Two electric actuators lift the tools of a floor-cleaning robot. This pin joins an actuator's eye to a pair of steel plates, and also serves as the pivot of a lever.

- Actuator eye: 20 mm wide, bore 10.2 mm; two are stainless steel, the one at the lever is aluminium.
- Plates: two, 5 mm thick, inner faces 21 mm apart, holes 10.3 mm; at one of the four places they have slots of that width.
- At the lever's pivot a hollow post 20 mm wide, with 2 mm walls and 10.2 mm holes, takes the eye's place; the load there is about 820 N.
- Load: 1,500 N across the pin, turning through small angles.
- The holes have no bushes and get no grease; detergent spray reaches the slotted place, damp air the others.
- It is held endwise by DIN 6799 clips, size 8 (1 mm thick), and must come out for service.
- 800 a year.

With no bush and no grease, the pin itself has to be the bearing metal. Phosphor bronze runs against plain steel holes and does not rust in the spray. The aluminium eye bears only 1,500/(20 × 10) = 7.5 MPa, but where bronze and aluminium meet in damp air the aluminium corrodes, so that bore must be checked for pitting whenever the pin is out. Bright h9 bar already has the 10 mm running diameter, so only the ends are turned.

The plates' outer faces stand 31 mm apart. The two clip grooves start 15.8 mm from the middle, which leaves 0.3 mm at each side. They are 1.3 mm wide and 8 mm in diameter. Beyond them the pin runs on to a length of 40.4 mm, so each groove keeps a solid shoulder, and 0.8 mm chamfers lead it through the three holes.

With 1,500 N spread over the eye and carried at the plates' middles, the bending moment is 750 × (13 − 5) = 6 N m, or 61 MPa. The pressure in the plates is 1,500/(2 × 5 × 10) = 15 MPa, and in the post's thin walls 820/(2 × 2 × 10) = 21 MPa.

CAD program (CadQuery, mm):

```python
"""Eye pin."""

import cadquery as cq

PIN_D = 10
CLIP_D = 8
CLIP_W = 1.3
LUG_T = 5
LUG_X = 10.5
EYE_CLIP = LUG_X + LUG_T + 0.3

clip = EYE_CLIP

p = (
    cq.Workplane("XY")
    .circle(PIN_D / 2)
    .extrude(clip + 4.4, both=True)
    .faces("<Z or >Z")
    .edges()
    .chamfer(0.8)
)

# DIN 6799 grooves
groove = (
    cq.Workplane("XY", origin=(0, 0, clip))
    .circle((PIN_D + 2) / 2)
    .circle(CLIP_D / 2)
    .extrude(CLIP_W)
)
p = p.cut(groove).cut(groove.mirror("XY"))

result = p
```
